In a stabilised camera head, this part hangs from the tilt motor and carries the camera cradle. Datum: the motor hub's face and axis, cradle level.

- Hub: 12 mm pilot, 2 mm high. Four M3 threads, 17 mm above and below the axis, 6.5 mm to each side.
- Three 2 mm leads come out of the hub's centre. Two leave for the cameras at once; the third goes to a motion sensor.
- Sensor: 41 mm wide, 13 mm high and 12 mm deep, on the side away from the hub, centred 65 mm below the axis, on two M2.5 screws 16 mm apart across the part.
- The cradle's collar, 15 mm high, slides along this part for balancing and is clamped 24 to 39 mm below the axis.
- Cradle with its collar: 0.7 kg, centred about 72 mm from the hub's face; knocks of 3 g.
- The nearest camera is 23 mm from the hub's face.
- Dry air. Five a year.

A collar that slides needs an even section, so the arm is a straight bar, 26 mm wide and 94 mm long. The width gives the hub's lower screws room; the top is a half round. There the upper two sit near the rounded edge: on the plain face their button heads, 5.7 mm across, would reach 1.4 mm past the flat and lose over a quarter of their seat. Under the heads' outer edge the rounding has dropped 0.57 mm, so these two holes have flat seats 6 mm across, sunk 0.7 mm into the face away from the hub.

Depth adds up from its features. The pilot's seat takes 2.5 mm on one face and the cable way 7 mm on the other; another 2.5 mm between them makes 12 mm. That stays well clear of the camera. An 8 mm hole brings the leads through. The way runs down to the sensor, with a 0.8 mm step for a cover, so the collar can slide over the lead.

A 3 g knock gives 20.6 N at 66 mm from the bar's middle. That is 1,360 N mm, or 2.7 MPa at the grooved section and 4.1 MPa where the lower hub screws' holes cut it too, so strength doesn't set the size. It is milled from 6061-T6, way, screw seats and outline from one side, the hub's seat from the other. Edges are rounded by 2 mm.

The model, in CadQuery:

```python
"""Tilt arm. The origin is on the hub's face and axis; x points down, z away from the hub."""

import cadquery as cq


def corners(x, y):
    return [(-x, -y), (x, -y), (x, y), (-x, y)]


PITCH = {2: 0.4, 2.5: 0.45, 3: 0.5, 4: 0.7, 5: 0.8}
CLEAR = {2: 2.4, 2.5: 2.9, 3: 3.4, 4: 4.5, 5: 5.5}
LEAD_IN = 0.4
HUB_PILOT_D = 12
HUB_PILOT_L = 2
HUB_SEAT_L = HUB_PILOT_L + 0.5
HUB_SCREWS = corners(17, 6.5)
HEAD_SEAT_D, HEAD_SEAT_DEPTH = 6, 0.7  # for the upper hub screws, whose heads reach over the rounded edge
PILOT_PLAY = 0.05
WAY_W = 5.5
COVER_W = 7
COVER_T = 0.8
CABLE_HOLE = 8
TILT_ARM_W, TILT_ARM_T, TILT_ARM_TOP, TILT_ARM_L, TILT_ARM_FOOT_R, TILT_EDGE = 26, 12, 23, 71, 4, 2
TILT_WAY_DEPTH, TILT_WAY = 7, (10, 60)
GYRO, GYRO_DROP, GYRO_SCREWS, GYRO_THREAD = (41, 13, 12), 65, [(-8, 0), (8, 0)], 5


def band(x0, x1, width, depth):
    """A round-ended strip of even width along x, cut from the inner face: here the cable way, and the step for its cover."""
    return (
        cq.Workplane("XY", origin=((x0 + x1) / 2, 0, TILT_ARM_T))
        .slot2D(x1 - x0 + width, width)
        .extrude(-depth)
    )


def tapped_hole(body, points, d, depth):
    """A blind thread at its major diameter, over the rest of its core hole."""
    return (
        body.pushPoints(points).hole(d, depth)
        .pushPoints(points).hole(d - PITCH[d], depth + 2 * PITCH[d])
    )


def hub_seat(depth):
    """What is cut for a hub's pilot, and for the cables behind it; z into the arm."""
    pilot_r = (HUB_PILOT_D + PILOT_PLAY) / 2
    return (
        cq.Workplane("XZ")
        .polyline([
            (0, 0),
            (pilot_r + LEAD_IN, 0),
            (pilot_r, LEAD_IN),
            (pilot_r, HUB_SEAT_L),
            (CABLE_HOLE / 2, HUB_SEAT_L),
            (CABLE_HOLE / 2, depth),
            (0, depth),
        ])
        .close()
        .revolve(360, (0, 0), (0, 1))
    )


TILT_GYRO_SCREWS = [(GYRO_DROP, x) for x, _ in GYRO_SCREWS]

half_w = TILT_ARM_W / 2
top_x = half_w - TILT_ARM_TOP
inner = cq.Workplane("XY", origin=(0, 0, TILT_ARM_T))

arm = (
    cq.Workplane("XY")
    .moveTo(top_x, -half_w)
    .lineTo(TILT_ARM_L, -half_w)
    .lineTo(TILT_ARM_L, half_w)
    .lineTo(top_x, half_w)
    .threePointArc((-TILT_ARM_TOP, 0), (top_x, -half_w))
    .close()
    .extrude(TILT_ARM_T)
    .edges("|Z and >X").fillet(TILT_ARM_FOOT_R)
    .faces("|Z").edges().fillet(TILT_EDGE)
    .cut(hub_seat(TILT_ARM_T))
    .cut(band(0, TILT_WAY[1], WAY_W, TILT_WAY_DEPTH))
    .cut(band(TILT_WAY[0], TILT_WAY[1] - GYRO[1] / 2, COVER_W, COVER_T))
)
arm = (
    arm.copyWorkplane(inner)
    .pushPoints(HUB_SCREWS).hole(CLEAR[3])
    # flat seats for the upper two heads
    .pushPoints([(x, y) for x, y in HUB_SCREWS if x < 0]).hole(HEAD_SEAT_D, HEAD_SEAT_DEPTH)
)
arm = tapped_hole(arm, TILT_GYRO_SCREWS, 2.5, GYRO_THREAD)

result = arm
```
